In a generator canopy, each service doorway has a lifting post on its latch side. An upright is needed between the two, to complete the door's welded frame and bolt it to the post.
- The gap between doorway and post is 20 mm; the walls are 60 mm deep.
- Height: from the skid at z = 440 to the wall's top at z = 2,044, measured from the ground.
- On the doorway side it is welded to a panel below z = 642, a panel above z = 1,842, and the frame that carries the door's seal.
- On the other side is the post's 5 mm flange, with 9 mm holes 42 mm behind the outer face at z = 612 and 1,872.
- The M8 bolts go in from the doorway side, through 20 mm holes in the two panels on the same axes.
- It takes the door's slamming, outdoors. Crane loads go through the post.
- Yearly need: 800.

Between the lower and upper panels this upright has no panel beside it for 1,200 mm, so it should resist twisting when the door slams. A closed tube does that, and 60 x 20 x 2.5 mm fills the gap and the wall's depth with no folding. It is S235, sawn to 1,604 mm, drilled, and powder coated with the welded door frame.

A bolt through the whole tube would squeeze its two wide walls together. Each M8 bolt therefore clamps only the wall that lies against the post, through a 9 mm hole. The opposite wall has a 20 mm hole on the same axis. The head is 15 mm across its corners, so it passes with a slim socket and sits inside the tube.

There are two such pairs, at z = 612 and 1,872. Both lie outside the door opening, behind the panels, so no bolt shows in the doorway or gets in the way of the seal.

The model, in OpenSCAD:

```openscad
// Jamb.

$fn = 96;

CLEAR = 9;  // M8
SKID_TOP = 440;
WALL = 60;
BOLT_LINE = 42;
WALL_TOP = 2044;
MID = (SKID_TOP + WALL_TOP) / 2;
JAMB = 20;
JAMB_WALL = 2.5;
JAMB_R = 4;
SPANNER_HOLE = 20;
POST_SEAM_Z = [MID - 630, MID + 630];

// A rectangle with round corners, hollowed to a frame of width rim.
module oblong(width, depth, radius, rim) {
    difference() {
        offset(r = radius) offset(delta = -radius)
            square([width, depth], center = true);
        offset(r = radius - rim) offset(delta = -radius)
            square([width, depth], center = true);
    }
}

// Holes along X at the post seams, from x = start to x = end.
module holes(diameter, start, end) {
    for (z = POST_SEAM_Z)
        translate([start, BOLT_LINE, z])
            rotate([0, 90, 0])
                cylinder(d = diameter, h = end - start);
}

difference() {
    translate([0, WALL / 2, SKID_TOP])
        linear_extrude(height = WALL_TOP - SKID_TOP)
            oblong(JAMB, WALL, JAMB_R, JAMB_WALL);
    holes(CLEAR, -JAMB, 0);
    holes(SPANNER_HOLE, 0, JAMB);
}
```
